The control box on a cart pusher's mast needs a rainproof lid that also carries a 22 mm stop button facing rearward, a 16 mm horn button and a 37 x 25 mm gauge. One M4 stud inside must hold a connector.

Datum: the box's rim, at the middle of its rear wall. The box is 152 mm wide and 158 mm long at the rim. Its front wall leans back 12 degrees. A 4.5 mm foam seal on the rim is squeezed to 3 mm.

- Rear wall: opening for the stop button, 36 mm wide, open at the rim and 38.5 mm deep; the button's axis is 20.5 mm down; M4 threads 30 mm each side, 33.5 mm down.
- Front wall: two 5 mm shoulder screws, 30 mm each side, 15.5 mm down.
- Left wall: 23 mm bush, 55.5 mm forward, 33.5 mm down.
- Right wall: 12 mm spacer, 128.5 mm forward, 8.5 mm down; brackets start 21 mm down.

A radio receiver on the mast's front, 84 mm wide, 84 mm high and 30 mm deep, starts 71 mm down and needs shelter. 600 a year.

Water should never reach the seal directly, so the lid overhangs all four walls. It is one blank of 1.5 mm DC01, laser cut with five bends and powder coated. The stud is pressed in. Each corner of the top has a relief about 5 mm across, right over the seal's corner, and left open it would let rain in there. So the four reliefs are welded shut before coating, and ground flush on both faces, as the seal bears on the inner one.

The side skirts stand 0.5 mm off the box. The left one is 53 mm deep, with an open slot that drops over the bush. The right one is only 22 mm, to end above the brackets, and its slot clears the spacer.

The rear lip carries the stop button, in a notched hole that keeps it from turning, and is screwed tight to its wall. If the front were tight too, the bends' scatter would decide whether the lid sits down. So the front lip stands 1.2 mm clear, and its 6 mm holes float on the 5 mm shoulders. The seal is then squeezed evenly, but for the 36 mm over the stop button's opening, where it has no rim under it. There the rear lip covers the gap, and laps the wall 10 mm below it.

The front lip ends in a visor, 124 mm wide. Bent out by 60 degrees and 55 mm long, it reaches about 48 mm out from the lip. A length of 36 mm would reach 31 mm, just past the receiver if measured square to the wall. But the wall leans, so the receiver's lower front edge would stand 15 mm ahead of the visor's, and plumb rain would fall on its face. At 55 mm the visor's edge is 3 mm ahead of the receiver's.

The model, in CadQuery:

```python
"""Head cover. Lid with a skirt on each side, a rear lip for the stop button and a front lip that ends in the receiver's visor. Origin: the top's outside, 4.5 mm above the brief's datum and 760.5 mm forward of it; x to the right, y forward. The constants give heights from the ground, 1043 mm below the top. The head is the control box."""

from math import cos, radians, sin, tan
import cadquery as cq

T_COVER = 1.5
BEND_R = 2
SEAM = 0.25  # each corner has half this gap, and a relief at its root
CLEAR = {3: 3.4, 4: 4.5, 5: 5.5, 6: 6.6, 8: 9, 10: 11, 12: 13.5}
PANEL_PLAY = 0.4
WASHER = {4: (4.3, 12, 1), 6: (6.4, 24, 1.6), 8: (8.4, 12, 4), 10: (10.5, 20, 2), 16: (17, 30, 3)}
REAR_Y = -490
REAR_Z = 230
LEAN = 12
MAST_HALF = 76
MAST_DEPTH = 58
HEAD_TOP = 1043
HEAD_REAR = -762
HEAD_LIP = 53
HEAD_SCREW_X = 30
SKIRT_GAP = 0.5
POLE_SKIRT = 22
LIP_GAP, LIP_SCREW, LIP_PLAY = 1.2, (5, 6, 5), 1  # the rear lip is screwed to its wall; the front lip stands clear, and floats on two shoulder screws
VISOR_DROP, VISOR_HALF, VISOR_L = 58, 62, 55  # so long that plumb rain clears the receiver's lower front edge, as the wall leans
VISOR_ANGLE = 60
STOP_Z, STOP_D, STOP_LUG = 1018, 22, (3, 1.6)  # IEC 60947 22 mm panel hole with its notch
BUTTON_AT, BUTTON_D, GAUGE_AT, GAUGE = (-32, -738), 16, (0, -660), (37, 25)
COVER_SOCKET_AT = (48, -655)  # hangs from the cover
SOCKET_EAR = (19, 3)
SOCKET_STUD = (COVER_SOCKET_AT[0], COVER_SOCKET_AT[1] - SOCKET_EAR[0])
HANDLE_Y = -705
HANDLE_Z = 1005
BUSH_D = 23
PIVOT_Y = -632
PIVOT_Z = 1030
SIN, COS, TAN = sin(radians(LEAN)), cos(radians(LEAN)), tan(radians(LEAN))
SIDES = (-1, 1)


def rear_y(z, depth=0):
    """y at height z, that far inside the leaning rear face."""
    return REAR_Y - (z - REAR_Z) * TAN + depth / COS


def front_at(drop):
    """y of the front lip's outside, that far below the top."""
    return rear_y(HEAD_TOP - drop, MAST_DEPTH + LIP_GAP + T_COVER)


def setback(angle=90):
    """From the outside corner of a bend to where the flat begins."""
    return (BEND_R + T_COVER) * tan(radians(abs(angle)) / 2)


def bend(edge, width, angle):
    """Bend at the edge of a sheet that lies on the plane; a positive angle folds up.
    edge: origin at the middle of the outside corner, x along the bend, y away from the sheet."""
    start = cq.Plane(edge.toWorldCoords((0, -setback(angle), 0)), edge.xDir, edge.yDir * -1)
    turn, height = (1, T_COVER + BEND_R) if angle > 0 else (-1, -BEND_R)
    return (
        cq.Workplane(start)
        .moveTo(0, T_COVER / 2)
        .rect(width, T_COVER)
        .revolve(abs(angle), (0, height, 0), (turn, height, 0))
    )


def window(w, h, r):
    """An opening with round corners."""
    return cq.Sketch().rect(w, h).vertices().fillet(r)


t = T_COVER
half, back, front_back = MAST_HALF + SKIRT_GAP + t, setback(), setback(90 - LEAN)
front, inset, wing = front_at(0), half - back - t, back - SEAM / 2
flat_rear, flat_front = HEAD_REAR + back, front - front_back

# The corners' reliefs are welded shut and ground flush before coating.
cover = (
    cq.Workplane("XY")
    .moveTo(0, (flat_rear + flat_front) / 2)
    .rect(2 * (half - back), flat_front - flat_rear)
    .extrude(-t)
    .pushPoints([(s * (half - back), y) for s in SIDES for y in (flat_rear, flat_front)])
    .hole(2 * t)
    .pushPoints([SOCKET_STUD])
    .hole(4)
    .pushPoints([BUTTON_AT])
    .hole(BUTTON_D + PANEL_PLAY)
    .pushPoints([GAUGE_AT])
    .placeSketch(window(*GAUGE, 1))
    .cutBlind(-t)
)

# The left skirt drops over the bush; the right one ends above the brackets, and drops over the spacer.
for s, drop, (y, z), slot in (
    (-1, HEAD_LIP, (HANDLE_Y, HANDLE_Z), BUSH_D + 3),
    (1, POLE_SKIRT, (PIVOT_Y, PIVOT_Z), WASHER[8][1] + 1.5),
):
    edge = cq.Plane((s * half, (flat_rear + flat_front) / 2, -t), (0, -s, 0), (0, 0, 1))
    skirt = (
        cq.Workplane("YZ", origin=(s * half, 0, 0))
        .polyline([(HEAD_REAR, -back), (HEAD_REAR, -drop), (front_at(drop), -drop), (front_at(back), -back)])
        .close()
        .extrude(-s * t)
        .pushPoints([(y, -drop)])
        .slot2D(2 * (z - HEAD_TOP + drop) + slot, slot, 90)
        .cutBlind(-s * t)
    )
    cover = cover.union(bend(edge, flat_front - flat_rear - 2 * t, -90)).union(skirt)

rear_edge = cq.Plane((0, HEAD_REAR, -t), (-1, 0, 0), (0, 0, 1))
rear_lip = (
    cq.Workplane("XZ", origin=(0, HEAD_REAR, 0))
    .moveTo(0, -(back + HEAD_LIP) / 2)
    .rect(2 * (inset + wing), HEAD_LIP - back)
    .extrude(-t)
    .pushPoints([(0, STOP_Z - HEAD_TOP)])
    .hole(STOP_D + PANEL_PLAY)
    .pushPoints([(0, STOP_Z + STOP_D / 2 - HEAD_TOP)])
    .placeSketch(window(STOP_LUG[0] + PANEL_PLAY, 2 * STOP_LUG[1] + PANEL_PLAY, 0.2))
    .cutBlind(-t)
    .pushPoints([(x, HANDLE_Z - HEAD_TOP) for x in (-HEAD_SCREW_X, HEAD_SCREW_X)])
    .hole(CLEAR[4] + 0.5)
)
cover = cover.union(bend(rear_edge, 2 * inset, -90)).union(rear_lip)

# The front lip's outside, parallel to the leaning wall; y runs down it from the top's corner.
front_edge = cq.Plane((0, front, -t), (1, 0, 0), (0, 0, 1))
front_face = cq.Plane((0, front, 0), (1, 0, 0), (0, COS, SIN))
lip_end = VISOR_DROP - setback(VISOR_ANGLE)
# The seal lifts the cover until these holes bear on the screws' shoulders.
screw_drop = 20 / COS - (LIP_GAP + t) * TAN - (LIP_PLAY / 2 - 0.1)
front_lip = (
    cq.Workplane(front_face)
    .moveTo(0, (front_back + lip_end) / 2)
    .rect(2 * (inset + wing), lip_end - front_back)
    .extrude(-t)
    .pushPoints([(x, screw_drop) for x in (-HEAD_SCREW_X, HEAD_SCREW_X)])
    .hole(LIP_SCREW[0] + LIP_PLAY)
)
cover = cover.union(bend(front_edge, 2 * inset, LEAN - 90)).union(front_lip)

visor_edge = cq.Plane(front_face.toWorldCoords((0, VISOR_DROP, -t)), front_face.xDir, front_face.zDir)
visor_back = setback(VISOR_ANGLE)
visor = (
    cq.Workplane(visor_edge.rotated((VISOR_ANGLE, 0, 0)))
    .moveTo(0, (visor_back + VISOR_L) / 2)
    .rect(2 * VISOR_HALF, VISOR_L - visor_back)
    .extrude(t)
)
cover = cover.union(bend(visor_edge, 2 * VISOR_HALF, VISOR_ANGLE)).union(visor)

result = cover
```
